A gas spring inside a robot's cast-iron arm hangs on this pin and pushes on it with up to 35 kN. Measure from the arm's machined outer face, which is a flat of 82 mm diameter. A 40 mm hole runs in from there, 169 mm deep. Round it three M6 holes are tapped 13 mm deep, evenly spaced on a circle of 58 mm. The spring's bushed eye is 44 mm wide, bored 40.02 mm and centred 104 mm in, with iron bosses close on both sides. As the arm swings, the eye rocks on the pin through up to 26°, several hundred times an hour. The pin goes in from outside once the spring hangs in the arm, still empty, and must come out the same way when the spring is renewed. The gas is filled in last. The pin may not turn or creep out. We make 400 arms a year.

The eye rocks under load all day, so the pin must resist wear first. Shear is mild: 35 kN over two sections of 1,246 mm² gives 14 MPa. I choose 42CrMo4, turned, then induction-hardened over the eye's width and 5 mm beyond each side, and ground. The rest stays tough.

The shank is 39.83 mm in diameter and 167 mm long, so it stops 2 mm short of the hole's end and is held in the bosses on both sides of the eye. The 0.17 mm of play lets it slide in by hand past a spring that is never quite in line, and a 1 mm chamfer leads it.

A head of 72 mm diameter and 8 mm thickness lies on the arm's outer face. Three M6 screws through it stop the pin from turning or creeping, and undoing them frees it for a new spring. Before they are undone, the arm must be propped and the gas let out of the spring: until then up to 35 kN jams the pin, and a spring driven free under that force can maim.

The model, in CadQuery:

```python
"""Top pin. Its axis is z: the arm's outer face lies at z = 272, and the shank runs into the arm toward lower z."""

import cadquery as cq

CLEAR = {3: 3.4, 4: 4.5, 5: 5.5, 6: 6.6, 8: 9, 10: 11, 12: 13.5, 16: 17.5, 20: 22}
PIN_D = 40
ARM_FAR_PADS = 272

shank = (
    cq.Workplane("XY", origin=(0, 0, 105))
    .circle((PIN_D - 0.17) / 2)
    .extrude(ARM_FAR_PADS - 105)
    .faces("<Z")
    .chamfer(1)
)

flange = (
    cq.Workplane("XY", origin=(0, 0, ARM_FAR_PADS))
    .circle(72 / 2)
    .extrude(8)
    .edges("%CIRCLE")
    .chamfer(1)
)

pin = (
    flange.union(shank)
    .faces(">Z")
    .workplane(origin=(0, 0, ARM_FAR_PADS + 8))
    .polarArray(29, 90, 360, 3)
    .hole(CLEAR[6])
)

result = pin
```
